Design the sealing head of a piston that doses 25 mL from a glass syringe. It rises to dose and is drawn down to fill.

The barrel's polished bore is 25.23 mm, +0.013. Along the axis, from the flat shoulder of the piston rod:
- an M6 stud rises 8 mm, its first 2 mm relieved;
- below the shoulder the rod is 23.3 mm across for 6 mm. It carries a 19.5 x 2.5 O-ring, centred 3 mm down in a groove 19.5 mm across;
- at the top of the travel the barrel's cap is 14.5 mm above the shoulder;
- at the bottom the barrel's lead-in starts 8.9 mm below it.

Thrust is 2 bar on 500 mm², or 100 N. Titrants are dilute acids, alkalis and salts; the O-ring is ordinary rubber and must stay dry. The seal must hold from 10 to 40 °C. Yearly need: 1,500.

Only an inert, slippery material may run on the glass, so the head is PTFE. Skirt, lips and thread are turned in one chucking, which keeps them concentric.

- **Lips.** Both are 25.29 mm across, 0.06 mm over the bore. A shrinkage of 0.24% would use that up, and PTFE shrinks markedly near 19 °C.
- **Skirt.** The lower lip therefore sits on a skirt no more than 0.9 mm thick, with the O-ring behind it. The 23.5 mm skirt bore leaves 2 mm for the 2.5 mm cord, a 20% squeeze that keeps pressing the lip out. The ring stays on the dry side.
- **Waist.** Between the lips the head is 0.2 mm clear of the glass per side. The lips stand 14 mm apart and keep it square.
- **Thrust.** The skirt's flat floor rests on the rod's shoulder, so the 100 N doesn't load the thread.
- **Crown.** It ends 14 mm above the shoulder, 0.5 mm short of the cap. The blind hole leaves 2.8 mm of solid PTFE above it.

CAD program (OpenSCAD, mm):

```openscad
// Piston head. Only PTFE runs on the glass: a wiping lip at the crown, and a sealing lip on the skirt, which a dry O-ring presses out.
// The crown is up. z = 0 is the skirt's open end; the rod's shoulder meets the skirt's floor at z = SKIRT_L, 6 mm higher.

$fn = 96;

BORE = 25.23;
PISTON_H = 20;

LIP_R = BORE / 2 + 0.03;
WAIST_R = BORE / 2 - 0.2;
WAIST_Z = [4.2, PISTON_H - 1.8];
SKIRT_BORE = 23.5;  // the ring is squeezed 20%, and keeps the thin skirt on the glass as PTFE shrinks in the cold
SKIRT_L = 6;
PISTON_THREAD = 8;
PISTON_TAP = SKIRT_L + PISTON_THREAD + 1.5;
PISTON_DRILL = SKIRT_L + PISTON_THREAD + 3.2;

SKIRT = [
    [0, SKIRT_L],
    [SKIRT_BORE / 2, SKIRT_L],
    [SKIRT_BORE / 2, 1],
    [SKIRT_BORE / 2 + 0.4, 0]
];
PISTON_SIDE = [
    [WAIST_R, 0],
    [LIP_R, 1.8],
    [LIP_R, WAIST_Z[0]],
    [WAIST_R, WAIST_Z[0]],
    [WAIST_R, WAIST_Z[1]],
    [LIP_R, WAIST_Z[1]],
    [LIP_R, PISTON_H - 1],
    [WAIST_R - 0.1, PISTON_H]
];

module head() {
    difference() {
        rotate_extrude()
            polygon(concat(SKIRT, PISTON_SIDE, [[0, PISTON_H]]));
        cylinder(d = 6, h = PISTON_TAP);
        cylinder(d = 5, h = PISTON_DRILL);
    }
}

head();
```
